- This wheel drives a 360 g floor toy. It carries a rubber tyre and turns with its axle.
- Measure from the wheel's inner side, where the end of a gear's hub, 4.6 mm across, sits on the axle.
- A bearing block stands 5.5 mm outward from there. The gear's teeth push the wheel toward it, so the wheel must run against the block without much play.
- Axle: 2 mm steel, knurled under the wheel.
- Tyre as moulded: 17.2 mm bore, 22 mm outside, 4.1 mm wide. It has to stay on while the wheel scrubs sideways.
- Load on the tyre: about 2 N. Torque: up to 90 mN m if the motor stalls.
- Hard indoor floors, dust and hair; 100,000 a year.

The wheel has three fits to serve: axle, tyre and bearing. I mould it in PP, which is tough enough to be pressed on a knurl and slides well on the bearing block.

The bore is 1.95 mm for the 2 mm axle, and the hub is 5.35 mm long. That length gives the knurl its grip and leaves 0.15 mm to the bearing block, so the hub itself takes the gear's push.

The rim is 18 mm, which stretches the tyre's bore by about 5 percent and holds it by tension. On the inner side a flange, 20 mm across and 0.9 mm thick, gives the tyre a shoulder to be pushed against, and it stays clear of the floor. The rim beside it is as wide as the tyre.

Between hub and rim is a 1.3 mm web level with the inner face. With a rim wall of about the same, the wheel cools evenly and stays round, and it draws without slides.

CAD program (FreeCAD, mm):

```python
"""Drive wheel."""

import FreeCAD as App
import Part
from FreeCAD import Vector

PRESS_D = 1.95
WHEEL_W = 5
WHEEL_WEB = 1.3
RIM_D = 18
HUB_L = 5.35
bore = PRESS_D
rim = RIM_D
flange = 1

r = rim / 2
inner_edge = ((r + flange, 0), (r + flange, 0.9), (r, 0.9)) if flange else ((r, 0),)
profile = [(bore / 2 + 0.3, 0), *inner_edge, (r - 0.05, WHEEL_W - 0.4), (r - 0.3, WHEEL_W), (r - 1.3, WHEEL_W), (r - 1.4, WHEEL_WEB), (2.4, WHEEL_WEB), (2.3, HUB_L),
           (bore / 2, HUB_L), (bore / 2, 0.3)]
points = [Vector(x, 0, z) for x, z in profile]
face = Part.Face(Part.makePolygon(points + points[:1]))
part = face.revolve(Vector(0, 0, 0), Vector(0, 0, 1), 360)

result = part
Part.show(result)
```
